- Shuts the gap between a patrol robot's deck and its body shell, so the wheels can't throw spray up inside. One is needed on each side.
- Datum: the robot's middle; x across, y along, front negative.
- Deck: edge at x 200, with 8 mm foam tape along it from x 192. This part presses the tape from above.
- Shell: ASA, inner faces at x 291, y -521 and y 499, meeting in rounded corners of 13 mm.
- Wheel arch liners: ASA dishes centred at y ±260. At this level each occupies 384 mm of length at the shell, narrowing to 371 mm at x 209, where its corners are rounded by 12 mm.
- It becomes part of the shell and lifts off with it.
- Load: spray and small stones. -20 to 60 °C.
- 200 a year.

Separate fillers before, between and behind the wheels would mean extra seams to seal. I make one strip, 1,020 mm long and 99 mm wide, that runs past both arches. Beside each wheel it narrows to 17 mm, of which 8 mm lies on the foam tape.

It is 3 mm black ASA, the same plastic as the shell and liners. It bonds to them with one adhesive and grows with them in the heat, which an aluminium strip a metre long would not.

The part is flat, so a router cuts it from sheet without a mould, and the same piece turned over serves the other side. A laser would melt the edges and give off hydrogen cyanide from the ASA. The inner corners of the wheel cut-outs have a 10 mm radius, because a sharp notch in a narrow strip would start a crack. The outer corners follow the shell at 13 mm.

The model, in CadQuery:

```python
"""Sill. Closes the shell's underside beside the deck, against spray."""

import math
import cadquery as cq

WHEELBASE = 520
TUB_TOP_Z = 337
DECK_T = 3
SILL_X = 192
DECK_Z = TUB_TOP_Z + DECK_T
WALL, DRAFT, SHELL_R = 3, 1.5, 16
SHOULDER_Z = 550
SHELL_HALF, SHELL_FRONT, SHELL_REAR = 289, -519, 497
ARCH_Z = 213
LINER_R = 228
LINER_DEPTH = 88
TAPE_GAP = 2


def on_wall(reach, z, out=0):
    """The distance from the middle to a leaning outer face at height z, moved out along its normal. The face is at reach at the shoulder."""
    lean = math.radians(DRAFT)
    return reach + (SHOULDER_Z - z) * math.tan(lean) + out * math.cos(lean)


SILL_Z = DECK_Z + TAPE_GAP

side, front, rear = (on_wall(reach, SILL_Z + WALL, -WALL - 0.15) for reach in (SHELL_HALF, -SHELL_FRONT, SHELL_REAR))
back, half = side + 2 * WALL - LINER_DEPTH, math.sqrt((LINER_R + WALL) ** 2 - (SILL_Z - ARCH_Z) ** 2)

arch = (
    cq.Workplane("XY")
    .polyline([(back, 6 - half), (side, -half - 0.5), (side, half + 0.5), (back, half - 6)])
    .close()
    .extrude(WALL)
    .edges("|Z and <X")
    .fillet(10)
)
sill = (
    cq.Workplane("XY")
    .polyline([(SILL_X, -front), (side, -front), (side, rear), (SILL_X, rear)])
    .close()
    .extrude(WALL)
    .edges("|Z and >X")
    .fillet(SHELL_R - WALL)
    .cut(arch.translate((0, -WHEELBASE / 2, 0)))
    .cut(arch.translate((0, WHEELBASE / 2, 0)))
)

result = sill
```
